A wire feeder on a welding robot is live at welding voltage, and the steel bracket under it is earthed. This part carries one end of a feeder foot and keeps foot and screw apart. The foot must stand 8 mm above the bracket; it is 8 mm thick with an 11.5 mm hole. On top of it lies an insulating ring, 5 mm thick with an 11.2 mm bore, and on that a steel washer 17 mm across, under the screw's head. An M6 screw goes down through everything with 4 kN, into a slot in the bracket 6.6 mm wide and 22.6 long. At two of the four screws the bracket's top starts to round off into a bend 6 mm from the slot's centre line, and runs parallel to it. It is hot and dusty there, and the feeder shakes. At four per robot, that makes 6,000 a year.

The screw is earthed and the foot is live, so the insulation has to reach up through the foot as well as under it. One stepped sleeve does both: a base 20 mm across and 8 high, then an 11 mm spigot that fills the foot's hole and goes 4.5 mm into the ring above. It stops 0.5 mm short of the ring's top, so the screw clamps the foot and not the spigot.

The base bears 4 kN, and the slot under it takes away part of its face. About 160 mm² remains, so the pressure is 25 MPa. Beside the bend the base's face overhangs the flat by 3.5 mm and keeps about 125 mm², which makes 32 MPa. Phenolic laminate bears that in heat without creeping as a softer plastic would. It is turned from rod, with a 6.6 mm bore that leaves the spigot 2.2 mm of wall.

CAD program (OpenSCAD, mm):

```openscad
// Insulating spacer.

$fn = 96;

CLEAR = 6.6;  // M6
edge = 0.5;  // lead-in chamfer on every proud corner, except in the bore

FEEDER_FOOT = 8;
INSULATOR_D = 20;
INSULATOR_H = 8;
SPIGOT_D = 11;
SPIGOT_LAP = 4.5;
SPACER_H = INSULATOR_H + FEEDER_FOOT + SPIGOT_LAP;


// The profile that the spacer is revolved from.
module half_section() {
    polygon([
        [CLEAR / 2, 0],
        [INSULATOR_D / 2 - edge, 0],
        [INSULATOR_D / 2, edge],
        [INSULATOR_D / 2, INSULATOR_H - edge],
        [INSULATOR_D / 2 - edge, INSULATOR_H],
        [SPIGOT_D / 2, INSULATOR_H],
        [SPIGOT_D / 2, SPACER_H - edge],
        [SPIGOT_D / 2 - edge, SPACER_H],
        [CLEAR / 2, SPACER_H]
    ]);
}


module spacer() {
    rotate_extrude() half_section();
}

spacer();
```
